- Closes the upper end of a hollow leg rod and gives the next piece something to screw into. 12 a year.
- Datum: the rod's ground end face; heights count upward, out of the rod.
- The rod is steel, 140 mm outside, with a 120.5 mm seat bored 72 mm deep. It is finished and chromed before this part goes in.
- Four 17.5 mm radial holes pass through the rod's wall 28 mm below the end.
- The aluminium piece above bears at height 10 mm. Its skirt has a 140.15 mm bore. Four M16 screws at x ±20, y ±33 reach 30 mm down from there.
- Load: 24.8 kN push and pull, 220 N m of twist, for years.

Welding would warp a finished rod, so I shrink the plug in. Its spigot is 120.58 mm across and 70 mm long, 0.08 mm over the seat, and drops into the warmed rod until the collar bears on the end face.

The fit presses with about 18 MPa on 26,500 mm². With a friction of 0.15 that holds some 70 kN, nearly three times the load; a loose pair of tolerances leaves less, so a pull test belongs on the first one.

As a catch, four 16 mm pins sit tight in the plug and stand with 0.75 mm of room in the rod's holes. They carry nothing unless the fit slips.

The 10 mm collar is 139 mm across, inside the skirt above. The M16 threads are 36 mm deep for 30 mm of screw, and pass beside the pin holes. S355 turns easily and matches the rod's expansion.

The model, in CadQuery:

```python
"""Rod plug."""

import cadquery as cq

PITCH = {3: 0.5, 4: 0.7, 5: 0.8, 6: 1, 8: 1.25, 10: 1.5, 12: 1.75, 16: 2, 20: 2.5, 24: 1.5}  # coarse, but for M24, which is fine
SHRUNK = 0.08
YOKE_SCREWS = [(x, y) for x in (-20, 20) for y in (-33, 33)]
PLUG_TOP = 245
ROD_TOP = 255
ROD_D = 140
PLUG_SPIGOT = 70
PLUG_SEAT = 120.5
ROD_PIN = (16, 28)
PLUG_PIN_Z = 28


def tapped(body, spots, size, depth):
    """Blind metric threads, drilled two pitches deeper."""
    return (
        body.faces(">Z").workplane(origin=(0, 0, 0))
        .pushPoints(spots).hole(size, depth)
        .pushPoints(spots).hole(size - PITCH[size], depth + 2 * PITCH[size])
    )


def radial(tool, count, first=0):
    """Copies of a tool evenly round the z axis; first is counted from +x."""
    return [tool.rotate((0, 0, 0), (0, 0, 1), first + 360 * k / count) for k in range(count)]


def make_rod_plug():
    """Goes into the warmed rod until its collar bears on the ground end; the skirt of the aluminium piece above covers its pins."""
    top = ROD_TOP - PLUG_TOP
    spigot = cq.Workplane("XY").circle((PLUG_SEAT + SHRUNK) / 2).extrude(-PLUG_SPIGOT)
    plug = (
        cq.Workplane("XY").circle((ROD_D - 1) / 2).extrude(top)
        .union(spigot)
        .faces("<Z or >Z").edges().chamfer(2)
    )
    plug = tapped(plug, YOKE_SCREWS, 16, 36)
    pin = (
        cq.Workplane("YZ", origin=(ROD_D / 2, 0, -PLUG_PIN_Z))
        .circle(ROD_PIN[0] / 2)
        .extrude(-(ROD_PIN[1] + 2))
    )
    for hole in radial(pin, 4):
        plug = plug.cut(hole)
    return plug


result = make_rod_plug()
```
